In a robot's elbow a toothed belt drives the input of a hollow reducer that rolls the forearm. Design the driven pulley.

Datum: the end face of the reducer's input hub, and its axis.

- Hub: 42 mm outside, 6 mm long, with six M3 threads on a 35.5 mm circle in its end.
- Belt: 5 mm pitch, round teeth, 9 mm wide, its middle 6 mm out from the datum. The ratio needs 36 teeth. The motor's pulley has flanges.
- A fixed cable sleeve, 27 mm across, passes through the middle.
- A cover lies 16.5 mm out from the datum.
- At assembly the belt already hangs in place; the pulley goes in along its axis through a 62 mm round window, into the slack belt.
- Up to 2.8 N m and 3,600 rpm.
- Closed, dry room.
- 300 a year.

Thirty-six teeth at 5 mm pitch give a pitch diameter of 57.3 mm and an outside of 56.2 mm, which passes the 62 mm window. I leave off flanges: the motor's pulley guides the belt, and this one has to slide into it sideways.

The toothed band is 11.5 mm wide, so the 9 mm belt has at least 1 mm to spare on each side. A 3.5 mm deep collar centres the pulley on the 42 mm hub, and six M3 screws clamp a 7.5 mm web. Their heads sit in a 4 mm recess, so nothing stands out toward the cover. The 29 mm bore leaves 1 mm all round the sleeve.

Everything but the grooves and screw holes is round, so it is turned from 6061 bar. The grooves are then milled with a form cutter as round-bottomed slots, 3.3 mm wide and 2.2 mm deep, and the piece is anodised. The same cutter rounds the lips of the grooves to a radius of 0.4 mm, because sharp lips would cut into the belt at the roots of its teeth.

The model, in CadQuery:

```python
"""Roll pulley. z = 0 is the end face of the reducer's input hub; the cover lies toward -z."""

import math
import cadquery as cq

CLEAR = {3: 3.4}  # ISO 273, medium
WAVE_4_HUB, WAVE_4_BORE = 42, 29
WAVE_4_INPUT = (6, 35.5)  # count and pitch circle of the input's threads
BELT_PITCH = 5
BELT_LAND = 0.57
GROOVE_W, GROOVE_DEPTH, LIP_R = 3.3, 2.2, 0.4
BELT_4 = (60, 24, 36)
PULLEY_4 = (-11.5, 3.5)  # its two faces, from the end of the reducer's input
SEAT = PULLEY_4[0] + 4  # the screw heads' seat
EDGE = 0.3


def pitch_diameter(teeth):
    return teeth * BELT_PITCH / math.pi


def belt_groove(teeth):
    """A groove of an HTD 5M pulley on +x, between its two round lips."""
    od = pitch_diameter(teeth) - 2 * BELT_LAND
    lips = od - 2 * LIP_R + 0.02  # they reach 0.01 past the turned outside, so that the lands stay as turned
    aside = math.asin((GROOVE_W + 2 * LIP_R) / lips)
    u, v = lips / 2 * math.cos(aside), lips / 2 * math.sin(aside)
    middle = (aside - math.pi / 2) / 2
    mid = (u + LIP_R * math.cos(middle), v + LIP_R * math.sin(middle))
    tip = (u + LIP_R * math.cos(aside), v + LIP_R * math.sin(aside))
    w = GROOVE_W / 2
    bottom = od / 2 - GROOVE_DEPTH
    return (
        cq.Workplane("XY", origin=(0, 0, PULLEY_4[0] - 1))
        .moveTo(od / 2 + 2, tip[1])
        .lineTo(*tip)
        .threePointArc(mid, (u, w))
        .lineTo(bottom + w, w)
        .threePointArc((bottom, 0), (bottom + w, -w))
        .lineTo(u, -w)
        .threePointArc((mid[0], -mid[1]), (tip[0], -tip[1]))
        .lineTo(od / 2 + 2, -tip[1])
        .close()
        .extrude(PULLEY_4[1] - PULLEY_4[0] + 2)
    )


rim_d = pitch_diameter(BELT_4[2]) - 2 * BELT_LAND
collar_d = WAVE_4_HUB + 6
recess_d = WAVE_4_HUB + 1

pulley = (
    cq.Workplane("XY").circle(rim_d / 2).extrude(PULLEY_4[0])
    .union(cq.Workplane("XY").circle(collar_d / 2).extrude(PULLEY_4[1]))
    .cut(cq.Workplane("XY").circle(WAVE_4_HUB / 2).extrude(PULLEY_4[1]))
    .cut(cq.Workplane("XY").circle(WAVE_4_BORE / 2).extrude(SEAT))
    .cut(cq.Workplane("XY", origin=(0, 0, PULLEY_4[0])).circle(recess_d / 2).extrude(SEAT - PULLEY_4[0]))
)

# all edges but the three inner corners are chamfered
corners = [(collar_d / 2, 0), (WAVE_4_HUB / 2, 0), (recess_d / 2, SEAT)]
pulley = (
    pulley.edges("%CIRCLE")
    .filter(lambda e: all(math.dist((e.radius(), e.Center().z), c) > 0.01 for c in corners))
    .chamfer(EDGE)
)

# the collar lies inside the grooves
groove = belt_groove(BELT_4[2]).val()
for k in range(BELT_4[2]):
    pulley = pulley.cut(cq.Workplane(obj=groove.rotate((0, 0, 0), (0, 0, 1), 360 * k / BELT_4[2])))

count, pcd = WAVE_4_INPUT
pulley = pulley.cut(
    cq.Workplane("XY").polarArray(pcd / 2, 0, 360, count).circle(CLEAR[3] / 2).extrude(SEAT)
)

result = pulley
```
